The camera of an underwater vehicle looks out ahead of the hull's acrylic end disc and needs a dry housing there. Measure forward from the disc's outer face.

- The disc is 10 mm thick. Its opening is 46.2 mm square with 10.1 mm corner radii.
- The camera stands on a 34 mm square post that reaches 20 mm forward. Its lens ends at 40.6 mm.
- A removable flat window closes the front, held by M2.5 screws at ±23.5 mm both ways and sealed by a 1.5 mm cord ring.
- A metal ring with a 98 mm bore surrounds the housing at its root, and a guard stands 69.7 mm forward.
- It must stay tight at 0.1 MPa outside pressure and let light in from the sides.
- One is needed a year.

Acrylic matches the disc, so both can be joined with acrylic cement and swell alike. I mill the housing from a cast block and polish it. Housing and disc are both annealed before cementing, because cement crazes stressed edges.

The bore is 42 mm square, which leaves 4 mm round the post. At 43 mm long, the housing keeps the window 2.4 mm ahead of the lens. Outside it is 56 mm square, so the walls are 7 mm thick; as a clamped strip, each sees 0.1 × 42² / (2 × 7²) = 1.8 MPa.

A spigot 3 mm long and 2 mm thick locates it in the disc, with 0.1 mm all round for cement.

The front groove is 2 mm wide and 1.2 mm deep, which squeezes the cord by a fifth. The bore's corners have an 8 mm radius: with sharp corners the groove would run into the four screw threads.

CAD program (CadQuery, mm):

```python
"""Camera box."""

import cadquery as cq

PITCH = {2.5: 0.45, 3: 0.5, 4: 0.7, 5: 0.8, 6: 1, 10: 1.5, 12: 1, 22: 1.5}
BOX, BOX_BORE, BOX_L, BOX_R, BOX_SCREW = 56, 42, 43, 2, 23.5
BOX_INNER_R, BOX_THREAD = 8, 11
BOX_SPIGOT_L = 3
BOX_SPIGOT_T = 2
CORD_GAP = 1.2
CORD_W = 2
CORD_OUT = 2.3
SIDES = (1, -1)


def corners_of(width, length, x=0, y=0):
    return [(x + i * width / 2, y + j * length / 2) for i in SIDES for j in SIDES]


def tap_drill(thread):
    return round(thread - PITCH[thread], 2)


def drill_depth(thread, depth):
    return depth + 3 * PITCH[thread]


def blind_thread(thread, depth):
    """A tapped hole from z = 0 down, with the drill's point under it."""
    core, floor = tap_drill(thread) / 2, -drill_depth(thread, depth)
    return (
        cq.Workplane("XZ")
        .polyline([(0, 0), (thread / 2, 0), (thread / 2, -depth), (core, -depth), (core, floor), (0, floor - 0.6 * core)])
        .close()
        .revolve(360, (0, 0), (0, 1))
    )


BOX_HOLES = corners_of(2 * BOX_SCREW, 2 * BOX_SCREW)


def rounded_block(width, radius, bottom, height):
    return (
        cq.Workplane("XY", origin=(0, 0, bottom))
        .rect(width, width)
        .extrude(height)
        .edges("|Z")
        .fillet(radius)
    )


def round_the_bore(out, bottom, height):
    return rounded_block(BOX_BORE + 2 * out, BOX_INNER_R + out, bottom, height)


cord_groove = round_the_bore(CORD_OUT + CORD_W / 2, BOX_L - CORD_GAP, CORD_GAP).cut(
    round_the_bore(CORD_OUT - CORD_W / 2, BOX_L - CORD_GAP, CORD_GAP)
)

box = (
    rounded_block(BOX, BOX_R, 0, BOX_L)
    .union(round_the_bore(BOX_SPIGOT_T, -BOX_SPIGOT_L, BOX_SPIGOT_L))
    .cut(round_the_bore(0, -BOX_SPIGOT_L, BOX_SPIGOT_L + BOX_L))
    .cut(cord_groove)
)

screw_hole = blind_thread(2.5, BOX_THREAD)
for x, y in BOX_HOLES:
    box = box.cut(screw_hole.translate((x, y, BOX_L)))

result = box
```
